- Middle gear of a small two-stage reducer in a solar toy; reduces 4:1 in, and its output pair 3.6:1.
- Turns on a fixed 2 mm steel spindle, between faces 7.05 mm apart. Datum: the lower face.
- Driven by an acetal pinion on a parallel axis 10 mm away: 10 teeth, module 0.4, shift +0.35, teeth from 2.35 to 6.85 mm.
- Drives an acetal gear 11.5 mm away: 36 teeth, module 0.5, shift -0.35, teeth from 0.85 to 3.85 mm.
- Above that gear, a bearing nose up to 5.8 mm across stands on the same axis.
- About 400 rpm. A hand flick brings 28 mN m, either way.
- Dry, up to 60 °C; 40,000 a year.

The ratios give 40 teeth of module 0.4 for the wheel and 10 of module 0.5 for the pinion. With its shift of -0.35 the wheel has a tip radius of 8.26 mm and passes the bearing nose by 0.3 mm.

Both mating gears are acetal, so I mould this one in PA6 to keep unlike plastics in contact. The pinion is shifted +0.35 against undercut, which leaves 1 mm of wall round the bore. The flick puts 28 / 2.5 = 11 N on its teeth: about 42 MPa at the root with one tooth loaded at its tip. Moist PA6 yields at about 35 MPa at 60 °C. But the pair has a contact ratio of 1.4, so a tooth bears the flick alone only up to 0.73 mm above its root, not the full 1.1 mm: 42 x 0.73 / 1.1 = 28 MPa, which it holds.

These sums leave out the notch: at sharp roots, repeated flicks could start a crack. So the roots of both sets of teeth have a radius of 0.1 mm, which stays within the 0.12 mm of clearance under the mating tips.

The pinion is 4.5 mm long and covers the driven face with some to spare at both ends. The wheel is 1.5 mm wide. A 5 mm boss, 0.5 mm high, takes the thrust, and about 0.5 mm of end play remains. The bore is 2.08 mm, to run freely.

CAD program (CadQuery, mm):

```python
"""Compound gear."""

from math import acos, cos, degrees, hypot, pi, radians, sin, tan
import cadquery as cq

CHAMFER = 0.3
FIRST_MODULE, SECOND_MODULE = 0.4, 0.5
BACKLASH, SHIFT, PINION_ADDENDUM = 0.25, 0.35, 0.95  # in modules
ROOT_RADIUS = 0.1  # against cracks from flicks; stays clear of the mating tips
PINION_TEETH = 10
MIDDLE_TEETH = 40
SHAFT = 2
SHAFT_PLAY = 0.08
WHEEL_WIDTH = 1.5
PINION_WIDTH = 4.5
THRUST_BOSS, THRUST_BOSS_HEIGHT = 5, 0.5


def polar(radius, angle):
    return radius * cos(radians(angle)), radius * sin(radians(angle))


def toothed(module, teeth, backlash, width, shift=0, addendum=1, z=0):
    """An involute wheel of 20 degrees with a tooth on +x and rounded roots."""
    pitch, pressure = module * teeth / 2, radians(20)
    base = pitch * cos(pressure)
    root, tip = pitch + module * (shift - 1.25), pitch + module * (shift + addendum)
    start = max(root, base) if base - root > 0.1 * module else root
    middle = (start + tip) / 2

    def flank(radius, side, turn):
        roll = acos(min(base / radius, 1))
        thickness = module * (pi / 2 + 2 * shift * tan(pressure)) - backlash / 2
        half = thickness / 2 / pitch + tan(pressure) - pressure - tan(roll) + roll
        return polar(radius, side * degrees(half) + turn)

    wheel = cq.Workplane("XY", origin=(0, 0, z)).moveTo(*flank(root, -1, 0))
    for k in range(teeth):
        turn = 360 * k / teeth
        if start > root:
            wheel = wheel.lineTo(*flank(start, -1, turn))
        wheel = (
            wheel.threePointArc(flank(middle, -1, turn), flank(tip, -1, turn))
            .lineTo(*flank(tip, 1, turn))
            .threePointArc(flank(middle, 1, turn), flank(start, 1, turn))
        )
        if start > root:
            wheel = wheel.lineTo(*flank(root, 1, turn))
        if k < teeth - 1:
            wheel = wheel.lineTo(*flank(root, -1, turn + 360 / teeth))
    return (
        wheel.close()
        .extrude(width)
        .edges("|Z")
        .filter(lambda e: hypot(e.Center().x, e.Center().y) < root + 0.01)
        .fillet(ROOT_RADIUS)
    )


def shaft_bore(diameter, length):
    """With a lead-in at both ends."""
    r = diameter / 2
    return (
        cq.Workplane("XZ")
        .polyline([(0, 0), (r + CHAMFER, 0), (r, CHAMFER), (r, length - CHAMFER), (r + CHAMFER, length), (0, length)])
        .close()
        .revolve(360, (0, 0), (0, 1))
    )


def pinion_teeth(module, width):
    return toothed(module, PINION_TEETH, BACKLASH * module, width, SHIFT, PINION_ADDENDUM)


def wheel_teeth(module, teeth, width, z):
    return toothed(module, teeth, BACKLASH * module, width, -SHIFT, z=z)


face = PINION_WIDTH + WHEEL_WIDTH
boss = cq.Workplane("XY", origin=(0, 0, face)).circle(THRUST_BOSS / 2).extrude(THRUST_BOSS_HEIGHT)
result = (
    pinion_teeth(SECOND_MODULE, PINION_WIDTH)
    .rotate((0, 0, 0), (0, 0, 1), 180 / PINION_TEETH)
    .union(wheel_teeth(FIRST_MODULE, MIDDLE_TEETH, WHEEL_WIDTH, PINION_WIDTH))
    .union(boss)
    .cut(shaft_bore(SHAFT + SHAFT_PLAY, face + THRUST_BOSS_HEIGHT))
)
```
